This is the visible top of a vehicle that carries racks, laid on the structural plate that bears the load. 300 a year.

Datum: deck centre, in mm.
- Structural plate: 580 x 780 with corners of 70 radius, flat but for two pockets, 16 across and 5 deep, at (±215, 0), which let a screwdriver's tip under the lid. M4 threads at (±276, ±160), (±267, ±267) and (±106, ±267).
- Two lifting rails stand on this piece. Their M6 screws pass through it at x = ±81 and ±243, y = ±358. Each rail brings up to 3.7 kN.
- A round lid, 428 across and 3.42 thick, lies on the structural plate in the middle and must be flush. A screwdriver has to get under it at (±215, 0).
- It should reach within 25 of the edge of the vehicle's cover, 644 x 954, and not past it.
- A hand may lean on the edge with 200 N.
- The service crane is small, so weight counts.

The lid settles the thickness: the same 3.42 mm makes the two flush without machining. It also holds a countersunk M4 head, which is 2.5 mm deep.

In 5052 the plate weighs about 3.6 kg, where steel would be about 10.5 kg. It only spreads the rails' load into the plate below, so strength is needed just at the overhang. At the ends it stands 68 mm past its support. A 200 N hand, spread over about 136 mm of width, gives some 51 MPa.

The outline is 600 x 916 mm with 130 mm corners, about 20 mm inside the cover all round. The central hole is 430 mm, 1 mm clear of the lid, with two notches for the screwdriver.

Laser cutting makes the outline, notches and rail holes in one pass. The twelve M4 holes are then countersunk, so nothing stands up beside the rails.

CAD program (CadQuery, mm):

```python
"""Deck plate."""

import cadquery as cq

SIDES = (1, -1)


def fourfold(x, y):
    return [(x, y), (-x, y), (-x, -y), (x, -y)]


T_DECK = 3.42
CLEAR = {3: 3.4, 4: 4.5, 5: 5.5, 6: 6.6, 8: 9, 10: 11}
DECK_W = 600
DECK_L = 916
DECK_R = 130
DISC_D = 428
DISC_GAP = 1
DECK_SCREWS = fourfold(276, 160) + fourfold(267, 267) + fourfold(106, 267)
RAIL_Y = 372
RAIL_SCREW_X = (-243, -81, 81, 243)
RAIL_SCREW_IN = 14
PRY_SPOTS = [(s * (DISC_D / 2 + DISC_GAP), 0) for s in SIDES]
PRY_NOTCH = (12, 10)


def sink_d(d):
    return 2.24 * d + 0.2  # ISO 10642 head, just under flush


RAIL_SCREWS = [(x, s * (RAIL_Y - RAIL_SCREW_IN)) for s in SIDES for x in RAIL_SCREW_X]

pry_notches = (
    cq.Workplane("XY")
    .pushPoints(PRY_SPOTS)
    .rect(*PRY_NOTCH)
    .extrude(T_DECK)
    .edges("|Z")
    .fillet(2)
)

deck = (
    cq.Workplane("XY")
    .rect(DECK_W, DECK_L)
    .extrude(T_DECK)
    .edges("|Z")
    .fillet(DECK_R)
    .faces(">Z")
    .workplane(origin=(0, 0, T_DECK))
    .hole(DISC_D + 2 * DISC_GAP)
    .cut(pry_notches)
    .faces(">Z")
    .workplane(origin=(0, 0, T_DECK))
    .pushPoints(RAIL_SCREWS)
    .hole(CLEAR[6])
    .faces(">Z")
    .workplane(origin=(0, 0, T_DECK))
    .pushPoints(DECK_SCREWS)
    .cskHole(CLEAR[4], sink_d(4), 90)
)

result = deck
```
